A steel cabinet door, 695 mm wide and about 6 kg, turns on two upright pins 420 mm apart. You are designing the piece that joins the door to a pin; each door has two, so 400 a year.

Take the pin's axis as datum. Seen from above, the door's inner faces lie 8.5 mm to the left and 22.5 mm in front, joined by an inside radius of 16.5. The left return ends 11 mm behind the axis. The door is 1.5 mm sheet. The fixed frame begins 16 mm behind the axis.

The pin is 6 mm thick and stands 10 mm above its bracket, with a 1.6 mm washer on the bracket. The door swings 106°, where its return's end strikes the bracket 13 mm to the right of the axis, and must lift off upward.

Allow for a 100 N hand on the door's free edge. Bearing down, it gives about 210 N sideways at each pin, and 160 N downward. Pushing the open door on against its stop, it gives about 2600 N at each bracket.

With 1.5 mm sheet to hang from, the job is to spread a pin's load into the door. I use a flat plate of 4 mm DC01 steel, laser-cut and welded in, then coated with the door.

Its outline follows both inner faces and the 16.5 mm corner radius, so it can be welded to the return and the front. Along the front it runs 200 mm past the pin and tapers to 6 mm, which carries the load well into the skin. Behind the pin it reaches 8 mm, short of the frame at 16 mm, and backs the return to within 3 mm of its end, which would strike the bracket at 106°.

That stop alone would be too weak. A 100 N hand pushing the open door on, 685 mm from the axis, would load each return with 100 x 685 / 13 / 2 = 2600 N, and 1.5 mm sheet bends under that beyond the lug. So I have asked the designers of door and frame for two webbing check straps, about 405 mm long with their hooks and eyes. They run from the door's inner face to the frame's front, 250 mm to the right of the axis at both ends, one at the top and one at the bottom, since the thin door would twist past a single one. The lug ends 50 mm short of them and keeps its shape. They draw tight at 100° with about 235 N each, so the return never reaches a bracket, and each pin gets about 205 N sideways, or the lower one about 250 N with the door's own weight. The door then opens 100° instead of 106°, which still clears the opening, and the straps unhook when it is lifted off.

The hole is drilled to 6.2 mm for free turning, and plugged while the door is coated: 0.07 mm of coat on its wall would take most of the 0.2 mm play. Bearing pressure is at most 250 / (6 x 4) = 10 MPa, low for steel. On its washer the lug takes 5.6 mm of the pin's 10 mm, so the pin stays engaged yet the door lifts off.

The model, in FreeCAD:

```python
"""Door lug."""

import FreeCAD as App
import Part
from FreeCAD import Vector

SKIN = 1.5
DOOR_R = 18
PIVOT = (10, 24)


def prism(corners, length):
    """A prism along z from corners (u, v) or (u, v, radius)."""
    points = [Vector(c[0], c[1], 0) for c in corners]
    solid = Part.Face(Part.makePolygon(points + points[:1])).extrude(Vector(0, 0, length))
    for u, v, r in (c for c in corners if len(c) == 3):
        middle = Vector(u, v, length / 2)
        edge = min(solid.Edges, key=lambda e: e.CenterOfMass.distanceToPoint(middle))
        solid = solid.makeFillet(r, [edge])
    return solid


x, y = SKIN - PIVOT[0], SKIN - PIVOT[1]
lug = prism([(x, 8, 2), (x, y, DOOR_R - SKIN), (200, y), (200, y + 6, 3), (8, 8, 6)], 4)
lug = lug.cut(Part.makeCylinder(6.2 / 2, 4))

result = lug
Part.show(result)
```
